Please design the cheek that joins an excavator grab's head plate to its quick-coupler pins. Two cheeks stand upright on the plate with 200 mm clear between them for the coupler.

Datum: the middle of the plate's top face, with y to the rear and z up. Two 40 mm pins pass through both cheeks, at y −194, z 85 and at y 105, z 111. They are fixed in the cheeks. Rows of bolts run across the plate at y = ±196, under 20 mm washers, and the cheek's foot must stay clear of them.

The grab weighs 270 kg and carries 900 kg, centred near y = 0. Allow a factor of two for jerks. Riggers also want a place in each cheek for a lifting shackle. It works outdoors in mud. We need 300 a year.

With the jerk factor the hanging load is 1,170 × 9.81 × 2 = 23 kN. The rear pin is nearer the middle and takes about 65% of it, or 7.5 kN per cheek. On a 40 mm pin in 12 mm plate that is only 16 MPa of bearing, so lifting doesn't set the thickness. S355 plate of 12 mm also gives a sturdy edge to weld.

A flat, laser-cut profile does the whole job. The foot runs from −182 to 180 mm. The washers begin at ±186, so 4 mm stays free in front and 6 mm behind. Both pin eyes have a 35 mm radius, which leaves nearly 15 mm of steel round each hole. The holes are 40.4 mm, so that the pins slide in before they are welded. Between the eyes the top edge dips in wide curves. A 34 mm hole low at the rear takes the shackle.

The model, in build123d:

```python
"""Bracket cheek, drawn flat: x runs to the rear from the plate's middle and y up from its top face; z = 0 is the middle of the cheek's thickness."""

from math import asin, atan2, cos, degrees, dist, radians, sin
from build123d import *

PLATE = 12
WELD_GAP = 0.4  # where a piece is welded into a cut hole or slot
COUPLER_D = 40
COUPLER_CENTRES = 300
COUPLER_FRONT = (-194, 85)
COUPLER_TILT = 5
CHEEK_EYE_R, CHEEK_FOOT, CHEEK_BACK = 35, (-182, 180), (166, 80, 150)
CHEEK_DIPS = ((20, 92, 120), (-95, 84, 150))
LIFT_HOLE, LIFT_HOLE_D = (122, 29), 34


def polar(r, angle, about=(0, 0)):
    return about[0] + r * cos(radians(angle)), about[1] + r * sin(radians(angle))


def heading(a, b):
    return degrees(atan2(b[1] - a[1], b[0] - a[0]))


COUPLER_PINS = (COUPLER_FRONT, polar(COUPLER_CENTRES, COUPLER_TILT, COUPLER_FRONT))


def eye(centre, r):
    return (*centre, r, "eye")


def outline(*marks):
    """Anticlockwise through corners (x, y), rounded corners (x, y, r) and round eyes."""
    runs = []
    for a, b in zip(marks, marks[1:] + marks[:1]):
        ra, rb = (m[2] if len(m) == 4 else 0 for m in (a, b))
        way = heading(a, b) + degrees(asin((ra - rb) / dist(a[:2], b[:2])))
        runs.append((polar(ra, way - 90, a), polar(rb, way - 90, b), way))
    with BuildSketch() as sketch:
        with BuildLine():
            for (start, end, way), (after, _, _) in zip(runs, runs[1:] + runs[:1]):
                Line(start, end)
                if dist(end, after) > 0.001:
                    TangentArc(end, after, tangent=polar(1, way))
        make_face()
        for x, y, r in (m for m in marks if len(m) == 3):
            fillet(sketch.vertices().sort_by_distance((x, y, 0))[0], r)
    return sketch.sketch


front, rear = COUPLER_PINS
with BuildPart() as cheek:
    extrude(outline((CHEEK_FOOT[0], 0), (CHEEK_FOOT[1], 0), CHEEK_BACK, eye(rear, CHEEK_EYE_R), *CHEEK_DIPS, eye(front, CHEEK_EYE_R)), PLATE / 2, both=True)
    with Locations(*COUPLER_PINS):
        Hole((COUPLER_D + WELD_GAP) / 2)
    with Locations(LIFT_HOLE):
        Hole(LIFT_HOLE_D / 2)

result = cheek.part
```
